- Carries the force of a 16 mm air cylinder from its piston to a tool. All positions are measured back from the tool end, rod retracted.
- Tool: M4 male stud; a 6 mm spanner holds the rod while it is tightened.
- Guide: hard-anodised 8 H7 bore from 6.2 to 14.1 mm, with a rubber lip seal inside, 7.7 mm when free. The guide is fitted over the tool end, and the rod slides 10.3 mm out through it.
- Piston: aluminium, 4.8 mm long, front face at 24.4 mm. Its 5 H7 hole opens to 5.6 mm in front and, at 60°, to 7 mm behind. The joint must be airtight, with nothing standing out behind.
- Loads: 201 N push, 151 N pull, and end blows of up to 2.4 kN toward the piston, with softer ones away from it.
- Greased, 0 to 60 °C; 20,000 a year.

The rod slides through a seal and carries a thread, so it is 304 stainless, turned, ground to 7.93 mm h7 and hard chromed. That leaves room for the coats in the 8 H7 guide.

The tool end has 8 mm of full M4 thread, two diameters. A 20° taper brings the tip down to 6.8 mm, below the seal's free 7.7; flush fillers close the flats during fitting. The flats and their run-out end 4 mm from the tip, 2.2 mm short of the guide.

At the other end a shoulder takes the blow: 24.8 mm² against the piston, 97 MPa. Behind it a 5.025 mm h6 spigot centres the piston by a light press fit. It is pressed in wet with anaerobic sealant, which makes the joint airtight. Its last 2 mm are bored to 3.5 mm, leaving a 0.76 mm wall that can be flared into the countersink. The spigot is masked from the chrome, which would tighten its fit by 0.02 mm and crack in the flare. The flare ends 0.2 mm inside the piston's rear face. Samples must prove its 10.2 mm² under pulling blows.

The model, in CadQuery:

```python
"""Piston rod. The tip is at z = 0, and the rest of it toward -z. A size that ends in _AT is measured back from the cylinder's front face, ROD_OUT behind the tip. With flared=False the spigot's hollow end is still straight, as it leaves the machines."""

import math
import cadquery as cq

STROKE = 10  # +1/0
TRAVEL = STROKE + 0.3  # from stop to stop as drawn, and 10.03 to 10.5 with the coats and the limits on its five lengths
TAN30 = math.tan(math.radians(30))
ROD = 8
ROD_PLAY = 0.07  # as ground, h7 in the H7 guide; chrome and anodising leave 0.025 to 0.055
ROD_OUT = 5.5
ROD_THREAD, ROD_PITCH = 4, 0.7  # M4
ROD_THREAD_DEPTH = 8  # full thread
ROD_TAP_DEPTH = ROD_THREAD_DEPTH + 2.5 * ROD_PITCH  # with the tap's lead
ROD_DRILL = ROD_THREAD - ROD_PITCH
ROD_DRILL_DEPTH = 11.5
ROD_MOUTH = 4.3
DRILL_POINT = 140
TIP_TAPER, TIP_ANGLE = 1.5, 20  # the lead-in for the rod seal
TIP = ROD - ROD_PLAY - 2 * TIP_TAPER * math.tan(math.radians(TIP_ANGLE))
FLATS = 6  # for a 6 mm spanner
FLATS_LENGTH = 3  # then a 45 degree run-out
SPIGOT = 5
SPIGOT_PRESS = 0.025  # h6 in H7, 0.005 to 0.025 tight: it centres the piston and, with anaerobic sealant, seals chamber from chamber
HOLLOW, HOLLOW_DEPTH = 3.5, 2  # the spigot ends in a tube, which an orbital punch flares with about 1 kN
HEAD_DEPTH = 1.5  # the flare, in a 60 degree countersink; it holds about 4 kN
HEAD_SINK = 0.2  # under the piston's rear face
FLARE = 2 * HEAD_DEPTH * TAN30  # by which the tube's end widens
HEAD = SPIGOT + FLARE
COVER_END_AT = 8.6
PISTON_AT = COVER_END_AT + TRAVEL
FRONT_BOSS, REAR_BOSS = 0.8, 0.5
LAND = 0.8
PISTON_GROOVE_WIDTH = 1.9
PISTON_LENGTH = FRONT_BOSS + 2 * LAND + PISTON_GROOVE_WIDTH + REAR_BOSS
SPIGOT_LEAD = 0.3
ROD_SHOULDER = ROD_OUT + PISTON_AT  # from the tip
ROD_LENGTH = ROD_SHOULDER + PISTON_LENGTH - HEAD_SINK


def spigot_allowance():
    """By how much the spigot's hollow end gets shorter when it is flared."""
    return HEAD_DEPTH * FLARE / (SPIGOT + SPIGOT_PRESS + HOLLOW)


flared = True

r, spigot = (ROD - ROD_PLAY) / 2, (SPIGOT + SPIGOT_PRESS) / 2
point = 1 / math.tan(math.radians(DRILL_POINT / 2))
if flared:
    root = HEAD_DEPTH - ROD_LENGTH
    tail = [(spigot, root), (HEAD / 2, -ROD_LENGTH), ((HOLLOW + FLARE) / 2, -ROD_LENGTH), (HOLLOW / 2, root)]
else:
    end = -ROD_LENGTH - spigot_allowance()
    tail = [(spigot, end + SPIGOT_LEAD), (spigot - SPIGOT_LEAD * TAN30, end), (HOLLOW / 2, end)]

rod = (
    cq.Workplane("XZ")
    .polyline([
        (0, 0), (TIP / 2, 0), (r, -TIP_TAPER), (r, -ROD_SHOULDER), (spigot, -ROD_SHOULDER), *tail,
        (HOLLOW / 2, HOLLOW_DEPTH - ROD_LENGTH), (0, HOLLOW_DEPTH + HOLLOW / 2 * point - ROD_LENGTH),
    ])
    .close()
    .revolve(360, (0, 0), (0, 1))
    .copyWorkplane(cq.Workplane("XY"))
    .pushPoints([(0, 0)])
    .cskHole(ROD_THREAD, ROD_MOUTH, 90, depth=ROD_TAP_DEPTH)
)

# tap drill, with its point
drill = (
    cq.Workplane("XZ")
    .polyline([(0, 0), (ROD_DRILL / 2, 0), (ROD_DRILL / 2, -ROD_DRILL_DEPTH), (0, -ROD_DRILL_DEPTH - ROD_DRILL / 2 * point)])
    .close()
    .revolve(360, (0, 0), (0, 1))
)

# spanner flats
flat = (
    cq.Workplane("XZ")
    .polyline([(FLATS / 2, 0), (FLATS / 2, -FLATS_LENGTH), (ROD / 2, -FLATS_LENGTH - (ROD - FLATS) / 2), (ROD / 2, 0)])
    .close()
    .extrude(ROD / 2, both=True)
)

result = rod.cut(drill).cut(flat).cut(flat.mirror("YZ"))
```
